This is the piece that customers' grippers bolt to, at the end of a 180 kg palletizing robot.

Its back sits on a reducer's output face, the datum, which has a 50 mm centring bore 8 deep and twelve M8 threads on a 102 mm circle, the first at 15 degrees. A 10 mm diamond pin at 51 mm radius, 0 degrees, sets the angle and goes 12 mm into the flange. The gripper's face is 52 mm from the datum and follows ISO 9409-1-125-6-M10: 160 h8 outside, 80 H7 pilot, six M10 and one 10 mm dowel hole on a 125 mm circle.

The reducer's grease must drain on the axis. An 8 mm gauge hole is needed in the rim at 180 degrees, 7 mm from the datum. Peak torque is 1,029 N m. Grippers are changed often. Build rate: 360 a year.

Gripper changes wear threads and pilots, so I choose steel, C45, turned and drilled. Both ends are round and concentric.

A 4 mm boss centres the flange in the reducer's 50 mm bore. The twelve M8 screws go in from the gripper's side, in counterbores 25 mm deep. That leaves 27 mm under the heads and sinks them well below the gripper's face. At 26 kN each they hold 12 x 26,000 x 0.15 x 0.051 = 2,390 N m by friction, more than twice the peak, so the pin carries no torque.

The M10 threads are 16 mm deep, set midway between the counterbores with about 6 mm of metal between. The 80 mm pilot is 8 mm deep. Behind it a 58 mm pocket leads to the M10 drain hole on the axis. Left open, that hole would let the grease out, so an M10 x 10 set screw closes it, with liquid gasket on its thread; the hole is 18 mm long, so the screw sits wholly inside. The joint has no seal of its own either, so the back is fitted with a ring of liquid gasket inside the circle of M8 screws. The back disc is 182 mm across and carries the gauge hole in its rim. A 140 mm neck separates the two discs.

The model, in FreeCAD:

```python
"""Tool flange. Z runs toward the gripper; the reducer's output face, the datum, lies at z = 46."""

import math
import FreeCAD as App
import Part
from FreeCAD import Vector

HAND_DROP = 180
PITCH = 1.5  # M10
CORE_DRILL = 8.5  # M10
CLEAR = 9  # M8
POINT = 0.5 / math.tan(math.radians(59))  # length of a drill's point, in diameters
X = Vector(1, 0, 0)
Z = Vector(0, 0, 1)

# the reducer's output
OUT = 46
OUT_BOLT_R = 51
OUT_BOLTS = 12
CENTRE = 50


def circle_of(r, count, z):
    """Points on a pitch circle; the first lies half a pitch from +X."""
    angles = [math.radians(180 / count + 360 * k / count) for k in range(count)]
    return [Vector(r * math.cos(a), r * math.sin(a), z) for a in angles]


def broken(profile):
    """The corners of a half section (r, z); a third size chamfers that corner."""
    points = []
    for before, corner, after in zip([profile[-1], *profile], profile, [*profile[1:], profile[0]]):
        r, z = corner[:2]
        if len(corner) < 3:
            points.append((r, z))
        else:
            for near in (before, after):
                f = corner[2] / math.dist((r, z), near[:2])
                points.append((r + (near[0] - r) * f, z + (near[1] - z) * f))
    return points


def spun(profile, at=Vector(0, 0, 0), way=Z):
    """A half section (r, z) revolved about the line through at along way."""
    points = [Vector(r, 0, z) for r, z in broken(profile)]
    section = Part.Face(Part.makePolygon(points + points[:1]))
    solid = section.revolve(Vector(0, 0, 0), Z, 360)
    solid.Placement = App.Placement(at, App.Rotation(Z, way))
    return solid


def blind(at, way, d, depth, core, bottom):
    """A hole of diameter d to depth, over a core drilled to bottom."""
    return spun([(0, 0), (d / 2, 0), (d / 2, depth), (core / 2, depth), (core / 2, bottom), (0, bottom + core * POINT)], at, way)


def tapped(at, way, d, depth):
    return blind(at, way, d, depth, CORE_DRILL, depth + math.ceil(2.5 * PITCH))


def reamed(at, way, d, depth):
    return blind(at, way, d, depth, d - 0.06, depth + 2)


DOWEL, DOWEL_IN = 10, 12  # diameter of both pins' holes, and how far the diamond pin goes in
PLUG = 10  # the set screw that closes the grease drain; its thread and the face at z = 46 get liquid gasket
ZERO_PIN = 8  # diameter of the gauge hole in the rim
HAND_SEAT_H = -82
SLIP = 0.015

TOOL_Z = HAND_DROP + HAND_SEAT_H  # the tool's face, in the reducer's frame
TOOL_FLANGE = [(0, OUT - 4), (CENTRE / 2 - SLIP, OUT - 4, 1), (CENTRE / 2 - SLIP, OUT), (91, OUT, 1), (91, 60), (70, 60), (70, 72), (80 - SLIP, 72), (80 - SLIP, TOOL_Z, 1),
               (40, TOOL_Z, 1), (40, TOOL_Z - 8), (29, TOOL_Z - 8), (29, 60), (0, 60)]  # pilots 160 h8 and 80 H7 of ISO 9409-1-125-6-M10
TOOL_BOLT_R = 62.5  # six M10 and one dowel
HEAD_DEPTH = 25

counterbores = [Part.makeCylinder(15 / 2, HEAD_DEPTH, p, -Z) for p in circle_of(OUT_BOLT_R, OUT_BOLTS, TOOL_Z)]

# screws
holes = [Part.makeCylinder(CLEAR / 2, TOOL_Z - OUT - HEAD_DEPTH, p, -Z) for p in circle_of(OUT_BOLT_R, OUT_BOLTS, TOOL_Z - HEAD_DEPTH)]
# tool screws
holes += [tapped(p, -Z, 10, 16) for p in circle_of(TOOL_BOLT_R, 6, TOOL_Z)]
# tool dowel
holes.append(reamed(Vector(-TOOL_BOLT_R, 0, TOOL_Z), -Z, DOWEL, 10))
# zero pin
holes.append(reamed(Vector(-91, 0, OUT + 7), X, ZERO_PIN, 7))
# grease drain
holes.append(Part.makeCylinder(PLUG / 2, 64 - OUT, Vector(0, 0, 60), -Z))
# carrier dowel
holes.append(reamed(Vector(OUT_BOLT_R, 0, OUT), Z, DOWEL, DOWEL_IN))

result = spun(TOOL_FLANGE).cut(counterbores).cut(holes)
Part.show(result)
```
